This part turns a washer's narrow water jet into a flat fan when the user twists the nozzle. It sits on the flat end of a brass sleeve, 19.4 mm in diameter, which is the datum. The outlet there is 4.2 mm across. Two M2.5 tapped holes lie 7 mm either side of the axis, for screws with 4.5 mm heads.

A collar surrounds it, 19.7 mm inside at the datum. In the collar, 21 to 23 mm ahead, are two rounded cams facing each other in a 13 mm round opening. For the jet they stand 3.3 mm from the axis, at right angles to the line of the two tapped holes. Over a 55° twist they press in to about 1.5 mm, away from the middle of whatever they push. A guard ends at 26 mm. When released, the part must leave the jet free again. Wet use with detergent; 50,000 a year.

Two springy blades can be squeezed together by the cams and open by themselves, so no hinge is needed. I stamp both from one strip of 301 spring steel, 0.4 mm thick, as a U with its legs leaning inward.

The blades are 9 mm wide and end 24 mm ahead of the sleeve, inside the guard. At rest their tips are 4.6 mm apart, clear of the jet. The cams bring them to about 0.5 mm. Each blade moves about 1.7 mm at the cam, 19 mm from its bend, which gives 3 × 190,000 × 0.4 × 1.7 / (2 × 19²) ≈ 540 MPa, moderate for spring temper.

The base has a 4.6 mm hole for the water and two ears, 18.4 mm across, with 2.7 mm screw holes. The ears lie across the blades, so the screw heads clear the blades' edges. The bends have a 1.6 mm inside radius and run across the grain, so they don't crack.

The part in FreeCAD (millimetres):

```python
"""Nozzle blades. A U of spring strip on two ears; its tips squeeze the jet into a fan."""

from math import cos, radians, sin
import FreeCAD as App
import Part
from FreeCAD import Vector


def polar(radius, angle):
    return Vector(0, radius * cos(radians(angle)), radius * sin(radians(angle)))


BLADE_T, BLADE_W, BLADE_FLAT, BLADE_R, BLADE_ANGLE, BLADE_LEG = 0.4, 9, 3.8, 1.6, 98, 22
BLADE_EAR, BLADE_HOLES = (9.2, 2.6), [(-7, 2.7), (0, 4.6), (7, 2.7)]


def side(r):
    """Middle and end of the bend of that radius, and the tip of its leg."""
    centre = Vector(-BLADE_W / 2, BLADE_FLAT, BLADE_T + BLADE_R)
    middle = centre + polar(r, BLADE_ANGLE / 2 - 90)
    end = centre + polar(r, BLADE_ANGLE - 90)
    return middle, end, end + polar(BLADE_LEG, BLADE_ANGLE)


outer_middle, outer_end, outer_tip = side(BLADE_R + BLADE_T)
inner_middle, inner_end, inner_tip = side(BLADE_R)

outer_root = Vector(-BLADE_W / 2, 0, 0)
outer_start = Vector(-BLADE_W / 2, BLADE_FLAT, 0)
inner_root = Vector(-BLADE_W / 2, 0, BLADE_T)
inner_start = Vector(-BLADE_W / 2, BLADE_FLAT, BLADE_T)

profile = Part.Wire([
    Part.LineSegment(outer_root, outer_start).toShape(),
    Part.Arc(outer_start, outer_middle, outer_end).toShape(),
    Part.LineSegment(outer_end, outer_tip).toShape(),
    Part.LineSegment(outer_tip, inner_tip).toShape(),
    Part.LineSegment(inner_tip, inner_end).toShape(),
    Part.Arc(inner_end, inner_middle, inner_start).toShape(),
    Part.LineSegment(inner_start, inner_root).toShape(),
    Part.LineSegment(inner_root, outer_root).toShape(),
])
half = Part.Face(profile).extrude(Vector(BLADE_W, 0, 0))
strip = half.fuse(half.mirror(Vector(0, 0, 0), Vector(0, 1, 0)))
ears = Part.makeBox(
    2 * BLADE_EAR[0], 2 * BLADE_EAR[1], BLADE_T, Vector(-BLADE_EAR[0], -BLADE_EAR[1], 0)
)

result = strip.fuse(ears).removeSplitter()
for x, d in BLADE_HOLES:
    result = result.cut(Part.makeCylinder(d / 2, BLADE_T, Vector(x, 0, 0)))

Part.show(result)
```
